A mecanum toy car rolls on small barrels, each a soft TPE tread moulded over a hard core, and this core must turn freely on a fixed 2 mm steel pin while it keeps the tread in place. From the barrel's middle, the tread runs 15.3 mm each way, 15.6 mm thick at the middle and 11.8 at its ends, and the ABS faces that take the end thrust stand 17.2 mm each way. In driving it carries about 2 N across the pin and 2 N along it, in dust and without oil; a hard landing may bring 370 N across, and 7.2 million are needed a year.

Seven million a year, running dry on steel, call for a plastic that slides, moulds fast and bonds to a soft tread. Polypropylene does all three.

The core is 34 mm long, which leaves 0.2 mm at each end. Its outside swells from 7.4 mm near the ends to 9.8 mm in the middle, so the tread over it stays between 2.3 and 2.9 mm thick up to its last 0.5 mm. End caps of 10.8 mm hold the tread lengthwise and shut off its mould. They stay below the tread's 11.8 mm, so hard plastic doesn't meet the floor. Each end face is nearly flat near the pin and rounded outside, to rub on a small radius.

The bore is 2.2 mm over the middle 16 mm and opens to 2.4 mm at the ends. That long land spreads a landing: 370 / (2 x 16) = 12 MPa on average. Two core pins meet in the middle of the bore, and the mould parts along the axis.

CAD program (FreeCAD, mm):

```python
"""Roller core."""

import FreeCAD as App
import Part
from FreeCAD import Vector

TREAD_L = 30.6
CORE_L, CORE_D, CORE_NECK_D, CORE_END_D = 34, 9.8, 7.4, 10.8
ROLLER_BORE = 2.2
ROLLER_LAND = 16


def turned(*profile):
    """A profile of (r, z) revolved about z; a pair of points is an arc through the first to the second."""
    edges = []
    here = Vector(profile[0][0], 0, profile[0][1])
    for step in (*profile[1:], profile[0]):
        if isinstance(step[0], tuple):
            (rm, zm), (re, ze) = step
            there = Vector(re, 0, ze)
            edges.append(Part.Arc(here, Vector(rm, 0, zm), there).toShape())
        else:
            there = Vector(step[0], 0, step[1])
            edges.append(Part.LineSegment(here, there).toShape())
        here = there
    return Part.Face(Part.Wire(edges)).revolve(Vector(0, 0, 0), Vector(0, 0, 1), 360)


def roller_bore():
    end, land, r = CORE_L / 2, ROLLER_LAND / 2, ROLLER_BORE / 2
    return turned((0, -end), (r + 0.1, -end), (r, -land), (r, land), (r + 0.1, end), (0, end))


end, inside, r = CORE_L / 2, TREAD_L / 2, CORE_END_D / 2
core = turned((0, -end), (r - 2, 0.1 - end), ((r - 0.7, 0.6 - end), (r, -inside)), (CORE_NECK_D / 2, 0.5 - inside),
              ((CORE_D / 2, 0), (CORE_NECK_D / 2, inside - 0.5)), (r, inside), ((r - 0.7, end - 0.6), (r - 2, end - 0.1)), (0, end))

result = core.cut(roller_bore())
Part.show(result)
```
